Inside a robot's chest a servo turns the waist through two greased spur gears. This part holds the servo over the gears and keeps grease off the cables around them.

Datum: the wheel's axis on top of a 2 mm shelf, in mm.

- Wheel: 52 over its teeth, from 0.8 to 5.8 high.
- Pinion: axis at x = 37.5, 27 over its teeth, highest point 7.3. Its lower journal runs in a bush in the shelf, which alone must set the gears' distance.
- Servo: face at 10.4, horn down, 20 across. Case 24.7 wide, from x = 2.4 to 47.6, with a rib 14 wide and 1.5 high on its face. M2 threads at x = 8.5 and 29.2, y = ±10.25.
- Shelf: 3.4 holes at (22.3, ±22.3) and (-22.3, 22.3), screwed from below with M3 x 6.
- Servo stall torque: 4.9 N m.
- 30 a year; out of sight.

A hood, a servo deck and screw posts in one odd-shaped piece, 30 times a year: that suits powder-printed PA12. Nobody sees it, so it stays unpainted.

The walls follow the two gears 1 mm outside their teeth and are 1.2 mm thick. Besides holding grease, they and the roof take the servo's torque from the deck to the posts: 4.9 N m is 78 N at each of the two posts that stand 63 mm apart, and bends their 3.4 x 9.6 mm roots to 14 MPa. PA12 breaks at about 45. Where two of the servo's screws pass the wall, it bulges round them.

The deck is 2 mm thick and carries the torque. A fence, 3 mm high with 1.6 mm walls, grips the case all round with 0.2 mm of play, so the M2 screws don't take the 4.9 N m alone. The deck is open where the servo's rib lies, and the case itself closes that gap.

Three 7.5 mm posts hold brass M3 inserts. The shelf's holes give each screw 0.2 mm of play a side: the carrier floats until the pinion's journal has found its bush, and is tightened then.

The model, in CadQuery:

```python
"""Yaw carrier. Carries the yaw servo, and shuts both gears in. It floats on its screws until the pinion's journal has found its bush.
The shelf's top, from which the brief counts heights, lies at z = -103.2 here."""

import math
import cadquery as cq

WALL = 1.6
SLIP = 0.2  # a side, round a servo or spigot in a printed piece
GRIP = 0.04
LEAD = 0.5  # lead-in chamfers
RUN = 0.8  # between links that pass each other
FLAT_HEAD = 4.48  # M2, ISO 10642
CLEARANCE = 2.4  # M2
INSERT_LENGTH = 4  # M3
SERVO_WIDE, SERVO_HEAD, SERVO_TAIL, SERVO_CORNER = 24.7, 10.1, 35.1, 2
SERVO_HOLES = (10.25, -29, -8.3)
RIB_WIDE = 14
HORN_D, HORN_H = 20, 4.3
DECK = 2
MODULE = 1
PINION_TEETH = 25
WHEEL_TEETH = 50
GEAR_FACE = 5
PINION_FACE = 5.6
GEAR_GAP, CARRIER_SKIN, CARRIER_POSTS = 1, 1.2, (63, (45, 135, 315))
SHELF_Z, PINION_LEAD = -103.2, HORN_H + (PINION_FACE - GEAR_FACE) / 2
POCKET = 3  # depth of the servo's pocket


def polar(r, angle):
    return r * math.cos(math.radians(angle)), r * math.sin(math.radians(angle))


def tip_radius(teeth):
    return MODULE * (teeth / 2 + 1)


def centre_distance(teeth):
    return MODULE * (PINION_TEETH + teeth) / 2


def level(z, x=0):
    return cq.Workplane("XY", origin=(x, 0, z))


def turned(corners):
    """Corners (radius, z), revolved about z."""
    return cq.Workplane("XZ").polyline(corners).close().revolve(360, (0, 0, 0), (0, 1, 0))


def case_outline(play=0):
    return (
        cq.Sketch()
        .rect(SERVO_HEAD + SERVO_TAIL + 2 * play, SERVO_WIDE + 2 * play)
        .vertices()
        .fillet(SERVO_CORNER + play)
    )


def gear_room(spare, top):
    """A drum round each gear, from the shelf up."""
    wheel = level(SHELF_Z).circle(tip_radius(WHEEL_TEETH) + spare).extrude(top - SHELF_Z)
    pinion = level(SHELF_Z, axis_x).circle(tip_radius(PINION_TEETH) + spare).extrude(top - SHELF_Z)
    return wheel.union(pinion)


axis_x = centre_distance(WHEEL_TEETH)
face = SHELF_Z + RUN + GEAR_FACE + PINION_LEAD
under = face - DECK
roof = under + CARRIER_SKIN
case_x = axis_x + (SERVO_HEAD - SERVO_TAIL) / 2
hole_y, tail, head = SERVO_HOLES
case_spots = [(axis_x + x, y) for x in (tail, head) for y in (-hole_y, hole_y)]
carrier_spots = [polar(CARRIER_POSTS[0] / 2, a) for a in CARRIER_POSTS[1]]

part = (
    gear_room(GEAR_GAP + CARRIER_SKIN, roof)
    .union(level(under, case_x).placeSketch(case_outline(SLIP + WALL)).extrude(DECK + POCKET))
    .union(level(SHELF_Z).pushPoints(carrier_spots).circle(7.5 / 2).extrude(roof - SHELF_Z))
    # the wall goes round the screws' way in
    .union(level(SHELF_Z).pushPoints(case_spots).circle(FLAT_HEAD / 2 + CARRIER_SKIN).extrude(roof - SHELF_Z))
    .cut(gear_room(GEAR_GAP, under))
)

# The room for the case behind its deck, with a lead-in
part = part.cut(level(face, case_x).placeSketch(case_outline(SLIP)).extrude(POCKET - LEAD))
part = part.cut(
    level(face + POCKET - LEAD, case_x)
    .placeSketch(case_outline(SLIP), case_outline(SLIP + LEAD).moved(cq.Location((0, 0, LEAD))))
    .loft(ruled=True)
)

# The hole for its horn
horn_r = (HORN_D + 0.8) / 2
horn = turned([(0, -HORN_H - 2), (horn_r, -HORN_H - 2), (horn_r, -0.3), (horn_r + 0.3, 0), (0, 0)])
part = part.cut(horn.translate((axis_x, 0, face)))

# A groove in the deck for the rib between the case's holes
rib_long = SERVO_TAIL + SLIP
part = part.cut(
    level(under, axis_x - rib_long / 2)
    .rect(rib_long, RIB_WIDE + 2 * SLIP)
    .extrude(DECK + 1)
)

# Clearance holes, with countersinks that run out below
r, top = CLEARANCE / 2, FLAT_HEAD / 2
passage = turned([(0, DECK + 0.2), (r, DECK + 0.2), (r, top - r), (top, 0), (top, -10.2), (0, -10.2)])
for x, y in case_spots:
    part = part.cut(passage.translate((x, y, under)))

# Holes for the heat-set inserts
part = part.cut(
    level(SHELF_Z).pushPoints(carrier_spots).circle((3 + 1 - GRIP) / 2).extrude(INSERT_LENGTH + 1)
)

result = part
```
